Housing of a motor-driven gas-cutting carriage, 3,000 a year. It works beside a flame, and people lift the 17 kg machine by it.

Datum: drive axle's middle; x across, y forward, z above wheel contact.

- Column foot, under an overhung arm: face z 116, four M5 on radius 29 about the origin.
- Gearbox: hangs against z 109, four M6 at (±51, ±29).
- Bottom pan: z 49, M4 at (±67, 34), (±58, −248).
- Caster stems, 12 mm: (±91, −276), each locked by an M6 wing screw from the rear at (±91, −291, 60).
- Panel 168 × 105: centre (0, −193.5, 117.5), sloping 5°, M3 at ±79.5, ±48.
- Clutch plate: z 112, three M4 on radius 25 about (−40, −83); 11 mm spindle.
- Rating plate 76 × 36: (47, −91).
- Circuit board: M3 posts from z 98, at ±20, ±51 about (64, −184).
- Protective earth of the mains wiring: M4 from z 98, at (15, −237).
- Heat shield: M8 at (±108, −63 and −159, 60).
- Rod sockets, M14 × 1: (±81.5, 61, 60).
- Drive wheels, 72 mm: x ±91.

One shell has to locate a dozen neighbours and serve as the lifting frame. At 3,000 a year a die casting in A380 gives the bosses, ribs and grips in one shot, and only the holes are machined.

The inside, the wheel wells and the hollows under the grips all open downward, so one die half forms them. The hood has 4° of draft. The flat seats for shield and rod sockets face sideways and need slides.

Walls are about 5 mm, but thin to 3 mm at the rim of the side skirts and of the front wall. Low pads and a boss raise the deck to the heights asked for, and leave little to machine. The arches have an inner radius of 41 mm, 5 mm clear of the wheels.

A ledge in front and a handle with finger grooves behind let two hands share the 170 N. Five slots at the tail vent the inside. The column's M5 threads run through 12 mm of metal, over two diameters, because aluminium threads carry the arm's tipping moment.

The part in build123d (millimetres):

```python
"""Body."""

import math
from functools import cache
from typing import NamedTuple
from build123d import *

class Drilling(NamedTuple):
    """A machined hole: depth at full diameter; thread is the tapped length, and d is then the major diameter."""

    at: tuple
    along: tuple
    d: float
    depth: float
    thread: float = 0
    fine: float = 0
    reamed: bool = False
    flat: bool = False
    lead_in: float = 0

    @property
    def pitch(self):
        return self.fine or COARSE[self.d]

    @property
    def core(self):
        return round(self.d - self.pitch + 0.01, 1) if self.thread else self.d


COARSE = {2.5: 0.45, 3: 0.5, 4: 0.7, 5: 0.8, 6: 1, 8: 1.25, 10: 1.5}
UP = (0, 0, 1)
DOWN = (0, 0, -1)
FRONT = (0, 1, 0)
SIDES = (-1, 1)
DRAFT, CORE_DRAFT, STEP_DRAFT = 1.5, 2, 5
TRACK = 91  # half the gauge
WHEEL_D = 72
AXLE_Z = WHEEL_D / 2
CASTER_Y = -276
CASTER_BOSS_D = 23
CASTER_BOSS_TOP = 85
CASTER_RIB = 15
STEM_D = 12
RIM_Z, SKIRT_Z, DECK_Z, PLATE_Z, PAD_Z, FOOT_Z, WALL, HOOD_DRAFT = 49, 80, 110, 112, 114, 116, 5, 4
HOOD_PLAN = [(96, -262), (96, -35), (84, 47)]
SKIRT_PLAN = [(58, -333), (89, -281), (102.5, -246), (102.5, -30)]
SKIRT_TOP = [(-30, SKIRT_Z), (-205, SKIRT_Z), (-240, 87), (-305, 112), (-340, 112)]
HANDLE_UNDERSIDE = [(-340, 97), (-312, 97), (-293.5, 72), (-291.5, RIM_Z)]
HANDLE_WINDOW = [(68.5, -302), (84, -276), (88, -250)]
LEDGE_UNDERSIDE = [(70, RIM_Z), (75, 56), (76, 70), (95, 81), (99, 88)]
LEDGE_TOP = [(98, 94), (93, 98), (40, 105)]
LEDGE_W, LEDGE_HOLE_D, LEDGE_HOLES = 165, 16, [(s * 57, 68) for s in SIDES]
ARCH_R, WELL_R, WELL_X = 46, 41, 80
DECK_PAD, FOOT_BOSS_D = (150, 80), 76
PLATE_PAD_PLAN = [(86, -150), (86, -38)]
VENT_X, VENT_W, VENT_H = (-36, -18, 0, 18, 36), 8, 20
PAN_SCREWS = [(s * x, y) for x, y in ((67, 34), (58, -248)) for s in SIDES]
SIDE_HOLE_Z = 60  # shield bolts, radius rod sockets and caster locks
ROD_SOCKET_X = 81.5
ROD_SOCKET_Y = 61
SHIELD_PAD_X = 108
SHIELD_BOLT_Y = (-63, -159)
RATING_PLATE = (76, 36)
RATING_AT = (47, -91)
PANEL_L = 168
PANEL_W = 105
PANEL_AT = (0, -193.5, 117.5)
PANEL_SLOPE = 5
PANEL_SCREWS = [(i * 79.5, j * 48) for i in SIDES for j in SIDES]
BOARD_AT = (64, -184)
BOSS_Z = 98
BOARD_HOLES = [(i * 20, j * 51) for i in SIDES for j in SIDES]
EARTH_AT = (15, -237)
DECK_SCREWS = [(i * 51, j * 29) for i in SIDES for j in SIDES]
SPINDLE_AT = (-40, -83)
CLUTCH_SCREW_R = 25
SPINDLE_D = 11
FOOT_SCREW_R = 29


def frame(at, z, x=None):
    return Plane(at, x_dir=x, z_dir=z).location


def point(place, x=0, y=0, z=0):
    return tuple(round(v, 4) for v in (place * Pos(x, y, z)).position)


def way(place, direction=UP):
    return tuple(round(v, 6) for v in (place * Pos(direction)).position - place.position)


def polar(r, degrees):
    return r * math.cos(math.radians(degrees)), r * math.sin(math.radians(degrees))


def around(centre, r, count, start=0):
    return [(centre[0] + x, centre[1] + y) for x, y in (polar(r, start + 360 * k / count) for k in range(count))]


PANEL_PLACE = Pos(PANEL_AT) * Rot(PANEL_SLOPE, 0, 0)
FOOT_SCREWS = around((0, 0), FOOT_SCREW_R, 4)
CLUTCH_SCREWS = around(SPINDLE_AT, CLUTCH_SCREW_R, 3, 30)
RATING_RIVETS = [(i * (RATING_PLATE[0] / 2 - 4), j * (RATING_PLATE[1] / 2 - 4)) for i in SIDES for j in SIDES]


def outline(plane, corners, radius=0):
    with BuildSketch(plane) as sketch:
        Polygon(*corners, align=None)
        if radius:
            fillet(sketch.vertices(), radius)
    return sketch.sketch


def disc(plane, d, at=(0, 0)):
    with BuildSketch(plane) as sketch:
        with Locations(at):
            Circle(d / 2)
    return sketch.sketch


def oblong(plane, start, end, width):
    middle = (Vector(start) + Vector(end)) / 2
    with BuildSketch(plane) as sketch:
        SlotCenterPoint(middle, end, width)
    return sketch.sketch


def plan(right_half, radius, z, inset=0):
    """A plan that is alike left and right, from its corners on the right, rear to front."""
    with BuildSketch(Plane.XY.offset(z)) as sketch:
        Polygon(*right_half, *[(-x, y) for x, y in reversed(right_half)], align=None)
        if inset:
            offset(amount=-inset, kind=Kind.INTERSECTION)
        fillet(sketch.vertices(), radius)
    return sketch.sketch


def turn(section, place=Location(), mode=Mode.ADD):
    """Revolves a half section, given as (diameter, z) corners, about the z axis of place."""
    corners = [(d / 2, z) for d, z in section]
    sketch = outline(Plane(place * Plane.XZ.location), corners)
    revolve(sketch, Axis(place.position, Plane(place).z_dir), mode=mode)


def cone(place, d, length, draft, mode=Mode.ADD):
    """A boss or core pin that narrows from d by its draft."""
    turn([(0, 0), (d, 0), (d - 2 * length * math.tan(math.radians(draft)), length), (0, length)], place, mode)


def drill(holes):
    for hole in holes:
        section = [(0, 0), (hole.d + 2 * hole.lead_in, 0)] + [(hole.d, hole.lead_in)] * bool(hole.lead_in)
        if hole.thread:
            section += [(hole.d, hole.thread), (hole.core, hole.thread)]
        section += [(hole.core, hole.depth), (0, hole.depth + (0 if hole.flat else 0.3 * hole.core))]
        turn(section, frame(hole.at, hole.along), Mode.SUBTRACT)


def sunk(place, z, d, depth, **how):
    """A hole that goes down the z axis of place from height z."""
    return Drilling(point(place, z=z), way(place, DOWN), d, depth, **how)


def side_view(corners, radius=0, mode=Mode.INTERSECT, half_width=160):
    extrude(outline(Plane.YZ, corners, radius), half_width, both=True, mode=mode)


def hood(inset):
    with BuildPart() as part:
        extrude(plan(HOOD_PLAN, 12 - inset, RIM_Z, inset), DECK_Z - RIM_Z - inset, UP, taper=HOOD_DRAFT)
        fillet(part.edges().group_by(Axis.Z)[-1], 1.5 if inset else 3)
        side_view([(-270 + inset, 68), (-247 + inset, 120), (-280, 120)], mode=Mode.SUBTRACT)
    return part.part


def arches(radius, inner_x, outer_x):
    """The two half drums over the drive wheels."""
    rise = AXLE_Z + radius + 1
    with BuildPart() as part:
        for s in SIDES:
            corners = [(s * inner_x, RIM_Z), (s * outer_x, RIM_Z), (s * (outer_x - 1), rise), (s * (inner_x + 1), rise)]
            extrude(outline(Plane.XZ, corners), radius, both=True)
        extrude(disc(Plane.YZ, 2 * radius, (0, AXLE_Z)), outer_x + 1, both=True, mode=Mode.INTERSECT)
    return part.part


def skirt_and_handle():
    with BuildPart() as part:
        extrude(plan(SKIRT_PLAN, 12, RIM_Z), 70, UP, taper=DRAFT)
        extrude(plan(HANDLE_WINDOW, 8, 120), 75, DOWN, taper=DRAFT, mode=Mode.SUBTRACT)
        side_view([(-20, RIM_Z), (-20, SKIRT_Z), *SKIRT_TOP[1:], *HANDLE_UNDERSIDE])
        crown = part.faces().filter_by(lambda f: f.normal_at().Z > 0.8)
        fillet([e for e in crown.edges() if sum(e in f.edges() for f in crown) == 1], 2)
    return part.part


def ledge():
    """The front grip, with the bands that sweep back from it along the hood."""
    with BuildPart() as bands:
        extrude(plan(HOOD_PLAN, 13, RIM_Z, -2), DECK_Z - RIM_Z, UP, taper=HOOD_DRAFT)
        side_view([(-95, RIM_Z), (42, RIM_Z), (42, 104), (-25, 101), (-95, 72)])
    with BuildPart() as part:
        extrude(plan([(LEDGE_W / 2, 30), (LEDGE_W / 2, 105)], 3, RIM_Z), 60, UP, taper=DRAFT)
        side_view([(LEDGE_TOP[-1][0], RIM_Z), *LEDGE_UNDERSIDE, *LEDGE_TOP])
        fillet(part.edges().filter_by(Axis.X).filter_by(lambda e: e.center().Y > 90), 5)
        for x, y in LEDGE_HOLES:
            cone(Pos(x, y, 98), LEDGE_HOLE_D + 7, 5.5, 10)
        add(bands.part)
    return part.part


def plinth(inset):
    with BuildPart() as part:
        with BuildSketch(Plane(PANEL_PLACE).offset(-18)):
            RectangleRounded(PANEL_L + 6.5 - 2 * inset, PANEL_W + 6.5 - 2 * inset, 6)
        extrude(amount=18 - inset, taper=8)
        fillet(part.faces().sort_by(Axis.Z)[-1].edges(), 0.6)
    return part.part


@cache
def body_room():
    """All that the lower die forms: the inside, the wheel wells, the hollows under both grips, and the vents."""
    with BuildPart() as room:
        add(hood(WALL))
        extrude(plan([(90, -254), (99.5, -240), (99.5, -30)], 4, RIM_Z), SKIRT_Z - RIM_Z - WALL, UP, taper=3)
        add(arm_hollows())
        with BuildSketch(Plane.XY.offset(DECK_Z - WALL - 1)):
            RectangleRounded(DECK_PAD[0] - 7, DECK_PAD[1] - 7, 4)
        extrude(amount=PAD_Z - DECK_Z + 1, taper=STEP_DRAFT)
        add(plinth(WALL))
        extrude(plan(PLATE_PAD_PLAN, 3, DECK_Z - WALL - 1, WALL + 1), PLATE_Z - DECK_Z + 1, UP, taper=STEP_DRAFT)
        for s in SIDES:
            extrude(oblong(Plane.XY.offset(DECK_Z), (s * (WELL_X - 1), -WELL_R - 1), (s * 110, -WELL_R - 1), 6), DECK_Z - RIM_Z, DOWN, taper=1.3, mode=Mode.SUBTRACT)
            extrude(oblong(Plane.XY.offset(RIM_Z), (s * (TRACK + 3), CASTER_Y + 14), (s * (TRACK + 3), -240), 9), SKIRT_Z - RIM_Z - WALL + 1, UP, taper=CORE_DRAFT)
        for x, y in PAN_SCREWS:  # bosses and ribs
            cone(Pos(x, y, RIM_Z), 8, 70, -0.7, Mode.SUBTRACT)
            extrude(oblong(Plane.XY.offset(RIM_Z + 70), (x, y), (x, y + math.copysign(14, y)), 4.5), 68, DOWN, taper=0.8, mode=Mode.SUBTRACT)
        for x, y in [EARTH_AT, *BOARD_POSTS]:
            cone(Pos(x, y, BOSS_Z), 8, 22, -3, Mode.SUBTRACT)
        for x, y in FOOT_SCREWS + CLUTCH_SCREWS:
            cone(Pos(x, y, DECK_Z - 6), 10, 9, -CORE_DRAFT, Mode.SUBTRACT)
        for at in PANEL_SCREWS:
            cone(Pos(point(PANEL_PLACE, *at, -8)), 9, 7, -STEP_DRAFT, Mode.SUBTRACT)
        add(arches(WELL_R, WELL_X, 112))
        add(ledge_hollow())
        extrude(plan([(55, -327), (68, -306)], 3, SKIRT_TOP[-1][1] - WALL), 25, DOWN, taper=-CORE_DRAFT)
        for x in (-36, -12, 12, 36):  # finger grooves
            extrude(disc(Plane.XZ.offset(295), 44, (x, 79)), 45)
        for x in VENT_X:
            extrude(oblong(Plane.XY.offset(RIM_Z), (x, -268), (x, -250), VENT_W), VENT_H, UP, taper=3)
    return room.part


def arm_hollows():
    with BuildPart() as part:
        for s in SIDES:
            for start, width in ((-242, 16), (-260, 6.5)):
                extrude(oblong(Plane.XY.offset(RIM_Z), (s * TRACK, start), (s * TRACK, -210), width), 50, UP, taper=DRAFT)
        side_view([(-30, RIM_Z), *[(y, z - WALL) for y, z in SKIRT_TOP], (-340, RIM_Z)])
    return part.part


def ledge_hollow():
    with BuildPart() as part:
        extrude(plan([(LEDGE_W / 2 - 6.5, 45), (LEDGE_W / 2 - 6.5, 95)], 3, RIM_Z), 55, UP, taper=DRAFT)
        side_view([(40, RIM_Z), (100, RIM_Z), (100, 93), (40, 101)])
        fillet(part.faces().sort_by(Axis.Z)[-1].edges(), 1)
    return part.part


@cache
def cast_body():
    with BuildPart() as body:
        add(hood(0))
        add(skirt_and_handle())
        add(ledge())
        add(arches(ARCH_R, 70, 103))
        with BuildSketch(Plane.XY.offset(DECK_Z - 3)):
            RectangleRounded(*DECK_PAD, 5)
        extrude(amount=PAD_Z - DECK_Z + 3, taper=STEP_DRAFT)
        add(plinth(0))
        deck = body.faces().filter_by(Plane.XY).filter_by_position(Axis.Z, DECK_Z - 0.1, DECK_Z + 0.1).sort_by(SortBy.AREA)[-1]
        fillet([edge for foot in deck.inner_wires() for edge in foot.edges()], 1.5)
        extrude(plan(PLATE_PAD_PLAN, 3, DECK_Z - 3), PLATE_Z - DECK_Z + 3, UP, taper=STEP_DRAFT)
        cone(Pos(0, 0, PAD_Z), FOOT_BOSS_D, FOOT_Z - PAD_Z, STEP_DRAFT)
        for s in SIDES:
            cone(Pos(s * TRACK, CASTER_Y, RIM_Z), CASTER_BOSS_D, CASTER_BOSS_TOP - RIM_Z, DRAFT)
            extrude(oblong(Plane.XY.offset(RIM_Z), (s * TRACK, CASTER_Y), (s * TRACK, CASTER_Y + 6 - CASTER_RIB), 12), SKIRT_Z - RIM_Z + 2, UP, taper=DRAFT)
            extrude(oblong(Plane.XY.offset(RIM_Z), (s * (TRACK + 3), CASTER_Y + 4), (s * (TRACK + 3), -245), 16), SKIRT_Z - RIM_Z, UP, taper=DRAFT)
            for y in SHIELD_BOLT_Y:
                with BuildSketch(Plane.XY.offset(RIM_Z)):
                    with Locations((s * (SHIELD_PAD_X - 4), y)):
                        RectangleRounded(10, 22, 3)
                extrude(amount=23, taper=DRAFT)
        add(body_room(), mode=Mode.SUBTRACT)
        with BuildSketch(Plane.XY.offset(DECK_Z + 16)):  # opening under the panel
            with Locations((0, PANEL_AT[1])):
                RectangleRounded(146, 84, 8)
        extrude(amount=20, dir=DOWN, taper=STEP_DRAFT, mode=Mode.SUBTRACT)
        for x, y in LEDGE_HOLES:
            cone(frame((x, y, 104), DOWN), LEDGE_HOLE_D + 1, 10, STEP_DRAFT, Mode.SUBTRACT)
        for x, y in FOOT_SCREWS:
            cone(frame((x, y, FOOT_Z), DOWN), 3.6, 7, 3.6, Mode.SUBTRACT)
        for s in SIDES:
            cone(Pos(s * TRACK, CASTER_Y, RIM_Z), STEM_D - 0.6, 32.5, 1.7, Mode.SUBTRACT)
        drill(BODY_SEATS)
    return body.part


BOARD_POSTS = [(BOARD_AT[0] + x, BOARD_AT[1] + y) for x, y in BOARD_HOLES]
BODY_SEATS = [
    *[Drilling((s * (SHIELD_PAD_X + 1), y, SIDE_HOLE_Z), (-s, 0, 0), 17, 1, flat=True) for s in SIDES for y in SHIELD_BOLT_Y],
    *[Drilling((s * (ROD_SOCKET_X + 1), ROD_SOCKET_Y, SIDE_HOLE_Z), (-s, 0, 0), 21, 1, flat=True) for s in SIDES],
]
BODY_HOLES = [
    *[Drilling((x, y, PAD_Z), DOWN, 6.6, WALL + 1) for x, y in DECK_SCREWS],
    *[Drilling((x, y, FOOT_Z), DOWN, 5, 16, 14) for x, y in FOOT_SCREWS],
    *[Drilling((x, y, PLATE_Z), DOWN, 4, 12, 10) for x, y in CLUTCH_SCREWS],
    Drilling((*SPINDLE_AT, PLATE_Z), DOWN, SPINDLE_D + 1, WALL + 1),
    *[Drilling((RATING_AT[0] + x, RATING_AT[1] + y, PLATE_Z), DOWN, 2, WALL + 1) for x, y in RATING_RIVETS],
    *[sunk(PANEL_PLACE * Pos(at), 0, 3, 11, thread=9.5) for at in PANEL_SCREWS],
    *[Drilling((x, y, RIM_Z), UP, 4, 12, 10) for x, y in PAN_SCREWS],
    *[Drilling((x, y, BOSS_Z), UP, 3, 8.5, 7) for x, y in BOARD_POSTS],
    Drilling((*EARTH_AT, BOSS_Z), UP, 4, 10.5, 8.5),
    *[Drilling((s * TRACK, CASTER_Y, RIM_Z), UP, STEM_D, 28, reamed=True, lead_in=0.5) for s in SIDES],
    *[Drilling((s * TRACK, CASTER_Y - CASTER_RIB, SIDE_HOLE_Z), FRONT, 6, 14.5, 12.5) for s in SIDES],
    *[Drilling((s * SHIELD_PAD_X, y, SIDE_HOLE_Z), (-s, 0, 0), 8, 15, 13) for s in SIDES for y in SHIELD_BOLT_Y],
    *[Drilling((s * ROD_SOCKET_X, ROD_SOCKET_Y, SIDE_HOLE_Z), (-s, 0, 0), 14, 11, 9, fine=1) for s in SIDES],
]

with BuildPart() as body:
    add(cast_body())
    drill(BODY_HOLES)

result = body.part
```
